To keep an emergency stop button from being knocked off a cart's side, it sits in a cup sunk into the skirt. The cup passes a 76 mm square hole in the skirt, and its rim is TIG welded to the back of a flat frame lying on the skirt's outer face, whose opening is 68 mm square. The button needs a 22.3 mm hole, and its 40 mm head ends 39 mm above the face it sits on. The head must be easy to hit and to twist free with fingers, yet stay within the deck's edge, 10 mm outside the skirt. A hand strikes it inward. Indoors in dust; 240 a year.

Depth is the main choice. The seat lies 30 mm behind the skirt's face, so the head's front stands 9 mm out: easy to hit, and still 1 mm inside the deck's edge. With a 2 mm floor the cup is 32 mm deep.

Inside it is 68 mm square, in line with the frame. That leaves 14 mm round the head for fingers. Outside it is 72 mm, with 2 mm of play to the hole on each side.

At 240 a year a drawing tool wouldn't pay, so it is a laser-cut cross of DC01 with four walls folded up at an inside radius of 2 mm. Near the floor the walls are narrower, to keep the bends apart. From 6 mm up they widen until each ends 0.3 mm short of its neighbour's inner face. That leaves a slit of 0.4 mm at each corner, which nearly closes the box without corner welds.

The model, in FreeCAD:

```python
"""Stop cup. A folded pan whose walls close its corners.

z = 0 is the back of its floor; its rim, at z = 32, lies level with the skirt's outer face.
"""

import math

import FreeCAD as App
import Part
from FreeCAD import Vector

CUP_W = 72
CUP_DEEP = 32
SHEET_T = 2
CORNER_GAP = 0.3
BUTTON_HOLE = 22.3


def folded(width, deep, thickness, radius):
    """The section of a bent sheet: a U in the XZ plane, given by its outer size and inner bend radius."""
    outer = radius + thickness
    x, z = width / 2 - outer, outer  # centre of the right-hand bend

    def bend(sign, r):
        d = r * math.sqrt(0.5)
        return Part.Arc(
            Vector(sign * (x + r), 0, z),
            Vector(sign * (x + d), 0, z - d),
            Vector(sign * x, 0, z - r),
        ).toShape()

    def line(x1, z1, x2, z2):
        return Part.LineSegment(Vector(x1, 0, z1), Vector(x2, 0, z2)).toShape()

    return Part.Face(Part.Wire([
        line(-x, 0, x, 0),
        bend(1, outer),
        line(x + outer, z, x + outer, deep),
        line(x + outer, deep, x + radius, deep),
        line(x + radius, deep, x + radius, z),
        bend(1, radius),
        line(x, thickness, -x, thickness),
        bend(-1, radius),
        line(-x - radius, z, -x - radius, deep),
        line(-x - radius, deep, -x - outer, deep),
        line(-x - outer, deep, -x - outer, z),
        bend(-1, outer),
    ]))


CUP_FLOOR, CUP_WALL, CUP_SHOULDER = CUP_W - 4 * SHEET_T, CUP_W - 2 * SHEET_T - 2 * CORNER_GAP, 3 * SHEET_T

origin, up = Vector(0, 0, 0), Vector(0, 0, 1)

section = folded(CUP_W, CUP_DEEP, SHEET_T, SHEET_T)
section.translate(Vector(0, -CUP_FLOOR / 2, 0))
pan = section.extrude(Vector(0, CUP_FLOOR, 0))

wall = Part.makeBox(
    SHEET_T, CUP_WALL, CUP_DEEP - CUP_SHOULDER,
    Vector(CUP_W / 2 - SHEET_T, -CUP_WALL / 2, CUP_SHOULDER),
)
walls = [wall.rotated(origin, up, angle) for angle in (0, 90, 180, 270)]

cup = pan.multiFuse([pan.rotated(origin, up, 90)] + walls).removeSplitter()
cup = cup.cut(Part.makeCylinder(BUTTON_HOLE / 2, SHEET_T))

result = cup
Part.show(result)
```
